- Steadies a high-pressure water pipe under the front of a drone, just behind the coupler for its lance.
- Datum: the body's centre, x forward, on the lower plate's underside.
- The pipe is stainless, 14 mm outside, and runs along x, 29 mm below the plate. It is welded to an inlet at x = −18; its coupler starts at x = 232 and is fitted later.
- The plate ends at x = 176 and has 4.5 mm holes on the centre line at x = 155 and 167.
- A plastic nose begins at x = 176.3; its underside hangs 10 mm below the plate's.
- Worst load: the nozzle, at x = 779, knocks against a wall. That puts about 350 N sideways on the pipe here.
- The pipe must also be held against turning and sliding.
- One per drone, 120 a year.

The further forward the pipe is held, the shorter the piece that a knock can bend. But the plate ends at x = 176 and the nose hangs in the way. The bracket is therefore cranked: its top is screwed to the plate between x = 148 and 174, and its lower part reaches forward to x = 190 under the nose.

It is a solid block of 6061-T6, its outline milled from one side and faced to 22 mm wide. A sideways 350 N at 29 mm makes 10 N m. The face bears 11 mm from the centre line, so the two M4 screws share about 0.9 kN.

The pipe slides into a 14.1 mm bore and is gripped over nearly 40 mm. A 2.5 mm slit opens the bore downward, and an M4 screw across it pinches the pipe, which stops it turning and sliding. The screw is reached from the side with the bracket in place.

CAD program (build123d, mm):

```python
"""Pipe bracket, where it sits on the drone.

x points aft here, so the brief's x has its sign turned; z is the height above the ground, with the plate's underside at BELLY_Z.
"""

import math
from build123d import *

PITCH = {2.5: 0.45, 3: 0.5, 4: 0.7, 6: 1, 8: 1.25}
CLEAR = {2.5: 2.9, 3: 3.4, 4: 4.5}
BELLY_T = 2
BELLY_Z = 433                       # the lower plate's underside, above the ground
FLOOR_Z = BELLY_Z + BELLY_T
FRAME_THREAD = 8
SLIT = 2.5
BLEND = 3.2
PIPE_Z = FLOOR_Z - 31
BRACKET_SIDE = ((-148, BELLY_Z), (-174, BELLY_Z), (-174, PIPE_Z + 17), (-190, PIPE_Z + 11), (-190, PIPE_Z - 17), (-160, PIPE_Z - 17), (-148, PIPE_Z + 6))
BRACKET_W, BRACKET_BORE, BRACKET_SCREWS, BRACKET_PINCH = 22, 14.1, (-167, -155), (-175, PIPE_Z - 12)
AHEAD = Rot(0, -90, 0)
PORT = Rot(90, 0, 0)
HANGING = (Align.CENTER, Align.CENTER, Align.MAX)


def near(sketch, points, within=0.01):
    """The sketch's corners at these points."""
    return [v for v in sketch.vertices() if any(math.dist((v.X, v.Y), p) < within for p in points)]


def bore(d, depth):
    """A hole from each current location down its z."""
    Cylinder(d / 2, depth, align=HANGING, mode=Mode.SUBTRACT)


def tap_drill(d):
    return round(d - PITCH[d] + 0.001, 2)


def drilled_depth(d, thread):
    return thread + 2.5 * PITCH[d]


def tapped(d, thread):
    """A blind tapped hole from each current location down its z."""
    bore(d, thread)
    bore(tap_drill(d), drilled_depth(d, thread))


def bracket_side():
    with BuildSketch(Plane.XZ) as side:
        Polygon(*BRACKET_SIDE, align=None)
        fillet(near(side, BRACKET_SIDE[2:]), BLEND)
    return side.sketch


front, low = BRACKET_SIDE[4]
with BuildPart() as bracket:
    extrude(bracket_side(), BRACKET_W / 2, both=True)
    with Locations(Pos(front, 0, PIPE_Z) * AHEAD):
        bore(BRACKET_BORE, 50)
    with Locations((front, 0, low)):
        Box(50, SLIT, PIPE_Z - low, align=(Align.MIN, Align.CENTER, Align.MIN), mode=Mode.SUBTRACT)
    with Locations(Pos(BRACKET_PINCH[0], -BRACKET_W / 2, BRACKET_PINCH[1]) * PORT):
        bore(4, BRACKET_W)
        bore(CLEAR[4], BRACKET_W / 2)
    with Locations(*[(x, 0, BELLY_Z) for x in BRACKET_SCREWS]):
        tapped(4, FRAME_THREAD)

result = bracket.part
```
